- Holds three cameras and a control board inside a drone's camera ball, and keeps the cameras pointing the same way in heat and cold.
- Datum: ball centre; Y aft, Z up; mm.
- The cameras look forward with their backs at Y -10, all at X 4.5. Thermal: Z 24.6, M2 threads 6.5 to each side. Daylight: Z -12.9 and -28.1, M2 threads 4.6 to each side. Leads leave from the middle of each back.
- The control board sits behind them, on M2 screws at X 4.5, Z -3.5 and 11.5, and reaches back to Y -1.
- Two posts in the ball end at X 18.5, at Y 7, Z ±12.5, with 1.7 mm pilot holes.
- The ball is 39 in radius inside, and is loaded and screwed from its open side at X -6.3.
- Load 1.1 N; 200 a year.

All three cameras screw to one flat face, so they share one direction. Aluminium holds it: nylon would creep under the small screws and shift the cameras against each other. Flat sheet with one bend is enough, so the carrier is laser-cut from 2 mm 5052-H32, which takes an inside radius equal to its thickness.

The face is 20 x 64 mm, and its corners stay inside the 39 mm radius. Six 2.2 mm holes take the camera screws. Three slots, 3 x 6 mm, let the leads through to the rear, above and below the control board. The board's two screws go into M2 threads in the sheet, five turns deep.

The flange runs aft along the posts to Y 12 and is 32 mm high. Its two 2.5 mm holes lie at Y 7, behind the control board, so a screwdriver reaches them from the ball's open side with everything already mounted.

The part in CadQuery (millimetres):

```python
"""Camera carrier."""

import cadquery as cq

SIDES = (-1, 1)
M2_CLOSE = 2.2
TAPPER_CLEAR = 2.5
LENS_X, THERMAL_Z, DAY_ZS = 4.5, 24.6, (-12.9, -28.1)
CARRIER_Y, CARRIER_T, CARRIER_BEND_X, CARRIER_HALF, CARRIER_REAR = -10, 2, 14.5, 16, 12
CARRIER_XS, CARRIER_ZS, LEAD_SLOT = (-5.5, 14.5), (-33, 31), (3, 6)
CARRIER_SCREWS = [(7, side * 12.5) for side in SIDES]
THERMAL_SCREW = 6.5
DAY_SCREW = 4.6
CONTROLLER_ZS = (-3.5, 11.5)
CAMERA_SCREWS = [(LENS_X + side * reach, z) for z, reach in ((THERMAL_Z, THERMAL_SCREW), *((z, DAY_SCREW) for z in DAY_ZS)) for side in SIDES]

face, back = CARRIER_Y, CARRIER_Y + CARRIER_T
inner, outer = CARRIER_BEND_X + CARRIER_T, CARRIER_BEND_X + 2 * CARRIER_T

flange = (
    cq.Workplane("XY")
    .moveTo(CARRIER_BEND_X - 1, face)
    .lineTo(CARRIER_BEND_X, face)
    .tangentArcPoint((outer, face + 2 * CARRIER_T), relative=False)
    .lineTo(outer, CARRIER_REAR)
    .lineTo(inner, CARRIER_REAR)
    .lineTo(inner, back + CARRIER_T)
    .tangentArcPoint((CARRIER_BEND_X, back), relative=False)
    .lineTo(CARRIER_BEND_X - 1, back)
    .close()
    .extrude(CARRIER_HALF, both=True)
)

carrier_face = (
    cq.Workplane("XZ", origin=(0, back, 0))
    .center(sum(CARRIER_XS) / 2, sum(CARRIER_ZS) / 2)
    .rect(CARRIER_XS[1] - CARRIER_XS[0], CARRIER_ZS[1] - CARRIER_ZS[0])
    .extrude(CARRIER_T)
    .edges("|Y")
    .fillet(2)
)

face_holes = (
    cq.Workplane("XZ", origin=(0, back, 0))
    .pushPoints(CAMERA_SCREWS)
    .circle(M2_CLOSE / 2)
    .pushPoints([(LENS_X, z) for z in (THERMAL_Z, *DAY_ZS)])
    .slot2D(LEAD_SLOT[1], LEAD_SLOT[0], 90)
    .pushPoints([(LENS_X, z) for z in CONTROLLER_ZS])
    .circle(2 / 2)
    .extrude(CARRIER_T)
)

flange_holes = (
    cq.Workplane("YZ", origin=(inner, 0, 0))
    .pushPoints(CARRIER_SCREWS)
    .circle(TAPPER_CLEAR / 2)
    .extrude(CARRIER_T)
)

result = flange.union(carrier_face).cut(face_holes).cut(flange_holes)
```
